Each drone has four of these shafts, so plan for 1.2 million a year. The shaft joins a moulded gear wheel to a propeller hub. Heights are along its axis, from the arm's top face.

Two bronze bushes with 1.5 mm bores guide it: the upper from z +0.4 down to −2.1, the lower from −8.2 to −10.7. There is a wall at −11.5.

The wheel goes on from below with a 1.56 mm bore and lies between −7.7 and −2.75. The hub goes on from above, rests on the upper bush at +0.4, and has a bore of 1.28 mm, 2.4 mm deep. Both are plastic and must not slip.

It turns at up to 8,700 rpm with 4 mN m. The propeller lifts with 0.42 N, which has to reach the upper bush's lower end; allow 0.15 mm of end float.

Lift has to pass from a turning shaft to the foot of the upper bush, so the shaft needs a collar. Mine is 3.4 mm across and 0.5 mm thick, with its top at −2.25, which leaves the 0.15 mm of float. Its underside is the shoulder that the wheel is pressed against.

Turning that collar from bar would waste most of the metal 1.2 million times a year. The shaft is headed from 304 stainless wire instead, with the collar upset and the top neck reduced in the die. Knurls are then rolled on for wheel and hub, and the journals are ground last.

The diameters step so that everything passes. The journals are 1.46 mm, for 0.04 mm of play. The wheel's seat is 1.6 mm, and its bore slides freely over the lower journal first. The hub's neck is 1.3 mm and goes up through the bush. There the torque makes 16 x 4 / (π x 1.3³) = 9 MPa, very little for steel.

The part in CadQuery (millimetres):

```python
"""Rotor shaft."""

import cadquery as cq

WELL_FLOOR = 0
END_FLOAT = 0.15
WHEEL_BOTTOM = -7.7
BUSH_BORE = 1.5
BUSH_L = 2.5
BUSH_FLANGE = 0.4
BUSH_PLAY = 0.04
UPPER_BUSH = WELL_FLOOR + BUSH_FLANGE
SHAFT_D, SHAFT_ENDS, SHAFT_NECK_D = BUSH_BORE - BUSH_PLAY, (-10.9, 2.8), 1.3  # the hub is pressed on until the tip bottoms in it
SHAFT_COLLAR_D, SHAFT_COLLAR_T = 3.4, 0.5  # takes the lift to the upper bush, and is the wheel's shoulder
COLLAR_TOP = UPPER_BUSH - BUSH_L - END_FLOAT
WHEEL_TOP = COLLAR_TOP - SHAFT_COLLAR_T
SHAFT_SEAT_D, SHAFT_SEAT = 1.6, (WHEEL_BOTTOM + 0.5, WHEEL_TOP)  # knurled, between the ground journals


def shaft_profile(journal):
    """With journals of that diameter, below the wheel's seat and above the collar."""
    (foot, top), r, seat, neck, collar = SHAFT_ENDS, journal / 2, SHAFT_SEAT_D / 2, SHAFT_NECK_D / 2, SHAFT_COLLAR_D / 2
    step = [(r, SHAFT_SEAT[0]), (seat, SHAFT_SEAT[0])] if journal < SHAFT_SEAT_D else []
    cone = lambda z, way: (r, z + way * (r - neck) * 2)
    return [(0, foot), (neck, foot), cone(foot, 1), *step, (seat, WHEEL_TOP), (collar, WHEEL_TOP), (collar, COLLAR_TOP), (r, COLLAR_TOP),
            cone(UPPER_BUSH, -1), (neck, UPPER_BUSH), (neck, top - 0.2), (neck - 0.1, top), (0, top)]


def make_rotor_shaft(journal=SHAFT_D):
    return cq.Workplane("XZ").polyline(shaft_profile(journal)).close().revolve(360, (0, 0), (0, 1))


result = make_rotor_shaft()
```
